Eighteen of these carry the current through the rotor of a small high-speed induction motor. Each lies in a 4.1 mm hole through a steel core 90 mm long, on a 43 mm circle, and a 1 mm slit opens the hole to the core's rim along its whole length. A copper ring 6 mm thick lies against each end of the core and has matching 4.1 mm holes, where the current must pass into it. The rotor reaches 21,000 rpm, so everything in the hole is thrown outwards at 10,600 times its weight. It must not shift or rattle, or the balance is lost. Production takes 27,000 a year.

The current asks for pure copper, and brazing into the rings asks for the oxygen-free grade, which doesn't turn brittle in a reducing flame. Drawn 4 mm rod needs only sawing, to 102 mm: the core's 90 mm and two rings of 6 mm.

In a 4.1 mm hole the rod has 0.05 mm all round, a good gap for the brazing metal in the rings but a rattle inside the core. So after brazing, a blade is pressed in through the slit. It leaves a groove 0.8 mm wide and 0.8 mm deep along the 90 mm, and spreads the copper to fill the 4.1 mm hole. The ends keep their 4 mm.

The bar weighs 11.5 g, so at full speed it pulls outwards with 1.2 kN, or 12 N per millimetre of length. The shoulders of the hole on both sides of the 1 mm slit carry that evenly once the bar is tight.

The part in FreeCAD (millimetres):

```python
"""Rotor bar."""

import FreeCAD as App
import Part
from FreeCAD import Vector

CORE_L = 90
BAR_D = 4
BAR_HOLE = 4.1
SWAGE = 0.8
RING_L = 6

swaged = True

bar = Part.makeCylinder(BAR_D / 2, CORE_L + 2 * RING_L)
if swaged:  # a blade, pressed down the core's slit, spreads the bar tight in its slot
    bar = bar.fuse(Part.makeCylinder(BAR_HOLE / 2, CORE_L, Vector(0, 0, RING_L))).removeSplitter()
    bar = bar.cut(Part.makeBox(2 * SWAGE, SWAGE, CORE_L, Vector(BAR_HOLE / 2 - SWAGE, -SWAGE / 2, RING_L)))

result = bar
Part.show(result)
```
